Supply oil at 72 MPa must cross the hollow grip of a rescue spreader, from the hose coupling to the control valve. Return oil at up to 8 MPa fills the grip around it, and the two must not mix.

The valve and the coupling each have a 10 mm socket, 12 mm deep, on the common axis. The valve's opens with a lead-in, 30° to the axis and 10.9 mm across at the mouth; the coupling's is drawn with a square edge. The sockets face each other, and their floors are 66 mm apart with everything tight. In each floor the oil passage is 4 mm.

The coupling is screwed on last, so its socket turns as it comes over the part, out of sight of the fitter. Small errors of length and alignment between the two must do no harm. Yearly need: 400.

A tube that floats between the sockets forgives errors and lets the coupling turn. It is 65.4 mm long, so it has 0.3 mm to spare at each end, and 9.96 mm across in the 10 mm sockets. The supply acts on both ends alike, so nothing needs to hold it.

Near each end, 3 mm in, a groove with a 7.6 mm root takes an O-ring of 1.5 mm cord. Its 3.15 mm width leaves room for one back-up ring, on the side away from the supply. Without that ring, 72 MPa could squeeze the rubber into the gap.

The 4 mm bore matches the passages. The wall is thinnest under the grooves, where the hoop stress is 72 x (7.6² + 4²) / (7.6² - 4²) = 127 MPa. 42CrMo4 takes that without hardening.

Chamfers of 0.9 mm help the ends find their sockets unseen. They don't help the O-rings, which are 10.6 mm across before they enter: the coupling's square edge can shave the one that it turns over, and supply would then leak into the return. So the coupling's maker is asked to open its socket with the same lead-in as the valve's, 30° and 10.9 mm at the mouth. That takes 0.8 mm of the 12 mm depth, and the tube's groove stays within 6.8 mm of the floor. A coupling without the lead-in must not be fitted. The tube is turned and drilled, and the outside is ground for the seals.

The part in CadQuery (millimetres):

```python
"""Pressure tube."""

import cadquery as cq

PLAY = 0.04
BARREL_SEAM = 206
TUBE_D = 10
TUBE_BORE = 4
GLANDS = {1.5: (1.2, 2.15, 3.15, 4.15), 2: (1.55, 3, 4.15), 3: (2.35, 4.15, 6)}  # O-ring cord: groove depth; width with no, one and two back-up rings
VALVE_L = 88.5
REGISTER = 3.5
BLOCK_L = 58
SUPPLY_SOCKET = 12
END_PLAY = 0.3
RING_L = 34.4
GRIP_L = 67.5
COLLAR_T = 6
BLOCK_X, RING_X = BARREL_SEAM + VALVE_L - REGISTER, BARREL_SEAM + VALVE_L + END_PLAY
GRIP_X = RING_X + RING_L + END_PLAY
COUPLING_X = GRIP_X + GRIP_L + COLLAR_T
SUPPLY_X = BLOCK_X + BLOCK_L - SUPPLY_SOCKET + 0.3
SUPPLY_L = COUPLING_X - 0.3 - SUPPLY_X


def seal_groove(d, start, cord, backups=0):
    """An O-ring's groove in a shaft that enters a bore of d."""
    root = d - 2 * GLANDS[cord][0]
    return (
        cq.Workplane("YZ", origin=(start, 0, 0))
        .circle(d)
        .circle(root / 2)
        .extrude(GLANDS[cord][1 + backups])
    )


SUPPLY_SEAL = 3

tube = (
    cq.Workplane("YZ")
    .circle((TUBE_D - PLAY) / 2)
    .extrude(SUPPLY_L)
    .faces("<X or >X")
    .edges()
    .chamfer(0.9)
)
for start in (SUPPLY_SEAL, SUPPLY_L - SUPPLY_SEAL - GLANDS[1.5][2]):
    tube = tube.cut(seal_groove(TUBE_D, start, 1.5, backups=1))
tube = tube.cut(cq.Workplane("YZ").circle(TUBE_BORE / 2).extrude(SUPPLY_L))

result = tube
```
